Please design the end piece that closes a rectangular vacuum chamber and carries its high-voltage feedthrough.

Take the chamber tube's end face as zero, positive outward. The tube is 30 x 18 mm, R3, wall 2. Its last 0.4 mm is stepped to 28.35 x 16.35 mm, R2.2. A magnet housing slides over both, so nothing may stand outside the tube's outline.

The feedthrough hangs in a thin metal sleeve. Its rim, 11.95 mm across and 0.8 thick, must lie flush at 22 and be welded there. Below it come the sleeve, 8.5 mm across, a ceramic foot of 9 mm from 11 to 14, and a loose ceramic disc of 10 mm from 9.5 to 11. A 4 mm electrode at 2.8 kV runs on into the chamber.

A tubular socket, 17 mm outside and 14 inside, starts at 20 and is welded on.

High vacuum inside, 10 bar absolute in a fault, bakes at 200 °C. Quantity: 3,000 a year.

The cap meets three welds and the vacuum, so it is 304L, which suits both. Neck and bores are turned, because the feedthrough must sit true to the socket. The plate is then milled to the tube's outline.

The plate is 3 mm thick. A rim round its underside, 0.4 mm deep, takes the tube's step and centres it for a butt weld.

The neck is 17 mm outside, flush with the socket, and 11 mm inside. That clears the disc by 0.5 mm a side and the live electrode by 3.5 mm. A 1 mm chamfer at the chamber end guides disc and electrode in.

At 20 the neck steps down to a spigot of 13.95 mm, 2 mm high, which centres the socket. A counterbore in its top, 12 x 0.8 mm, holds the sleeve's rim flush. That leaves about 1 mm of steel beside the rim, close to its own thickness, which helps the weld.

CAD program (CadQuery, mm):

```python
"""Cell cap."""

import cadquery as cq

TUBE_W = 30
TUBE_H = 18
TUBE_R = 3
STEP_W, STEP_H, FIT = 0.8, 0.4, 0.05  # steps that centre the tube's butt joints and melt in the weld
CAP_T, CAP_H, CAP_BORE, CAP_LEAD, SPIGOT_H = 3, 22, 11, 1, 2
SOCKET_D = 17
SOCKET_BORE = 14
SLEEVE_RIM = 12
RIM_T = 0.8

seat = (
    cq.Workplane("XY")
    .rect(TUBE_W - 2 * STEP_W, TUBE_H - 2 * STEP_W)
    .extrude(-STEP_H)
    .edges("|Z")
    .fillet(TUBE_R - STEP_W)
)
lead = cq.Workplane(obj=cq.Solid.makeCone(CAP_BORE / 2 + CAP_LEAD, CAP_BORE / 2, CAP_LEAD))

cap = (
    cq.Workplane("XY")
    .workplane(offset=-STEP_H)
    .rect(TUBE_W, TUBE_H)
    .extrude(CAP_T + STEP_H)
    .edges("|Z")
    .fillet(TUBE_R)
    .cut(seat)
    .union(cq.Workplane("XY").circle(SOCKET_D / 2).extrude(CAP_H - SPIGOT_H))
    .union(cq.Workplane("XY").circle((SOCKET_BORE - FIT) / 2).extrude(CAP_H))
    .faces(">Z")
    .workplane()
    .cboreHole(CAP_BORE, SLEEVE_RIM, RIM_T)
    .cut(lead)
)

result = cap
```
